This is the stationary half of a relay contact that switches 10 A at 250 V AC.

- It sits on a brass bracket 0.8 mm thick and 5.2 mm wide, in a 2 mm hole centred 2.8 mm from the bracket's end.
- Two such brackets face each other, 3.7 mm apart. Between them moves a contact that is 1.7 mm thick over its two domes. The open gap must be 0.8 mm.
- The domes have a radius of 8 mm and arrive tilted by up to 2.6 degrees.
- Contact force is only 0.2 N on the normally closed side and 0.38 N on the other.
- Behind the bracket 1.4 mm is free.
- Ambient runs from -40 to +70 C.
- Each relay holds four, so 2,000,000 are needed a year.

With 0.2 N of contact force there is little to break through an oxide film, so the contact is fine silver and not bare brass. It is a cold-headed rivet, which wastes almost no silver and is quick to make at two million a year.

The head's height follows from the space: (3.7 - 1.7 - 0.8) / 2 = 0.6 mm. Its face is flat because the other contact is domed. A dome of 8 mm radius tilted by 2.6 degrees touches 8 x sin 2.6° = 0.36 mm off centre, and the 4 mm head, flat over 3.4 mm, takes that easily. It also leaves 0.6 mm of bracket on either side.

The 2 mm shank fills the bracket's hole and is upset behind it to 3 mm across and 0.4 mm high, within the 1.4 mm that is free. Riveting needs no solder that could soften when the contact runs hot.

The part in OpenSCAD (millimetres):

```openscad
// Fixed contact. A rivet, upset behind its bracket.

$fn = 96;

CONTACT_D = 4;
FIXED_H = 0.6;
SHANK_D = 2;
UPSET_D = 3;
UPSET_H = 0.4;
BRACKET_T = 0.8;
EDGE_R = 0.3;

// A quarter turn, counterclockwise from the angle start.
function quarter(centre, r, start) =
    let (steps = $fn / 4)
    [for (i = [0 : steps])
        let (a = start + 90 * i / steps)
        centre + r * [cos(a), sin(a)]];

FIXED_HEAD = concat(
    [[CONTACT_D / 2, 0]],
    quarter([CONTACT_D / 2 - EDGE_R, FIXED_H - EDGE_R], EDGE_R, 0),
    [[0, FIXED_H]]
);

// A round piece from its half section (r, z).
module turned(corners) {
    rotate_extrude()
        polygon(corners);
}

end = -BRACKET_T - UPSET_H;

turned(concat(
    [[0, end]],
    quarter([UPSET_D / 2 - EDGE_R, end + EDGE_R], EDGE_R, -90),
    [
        [UPSET_D / 2, -BRACKET_T],
        [SHANK_D / 2, -BRACKET_T],
        [SHANK_D / 2, 0]
    ],
    FIXED_HEAD
));
```
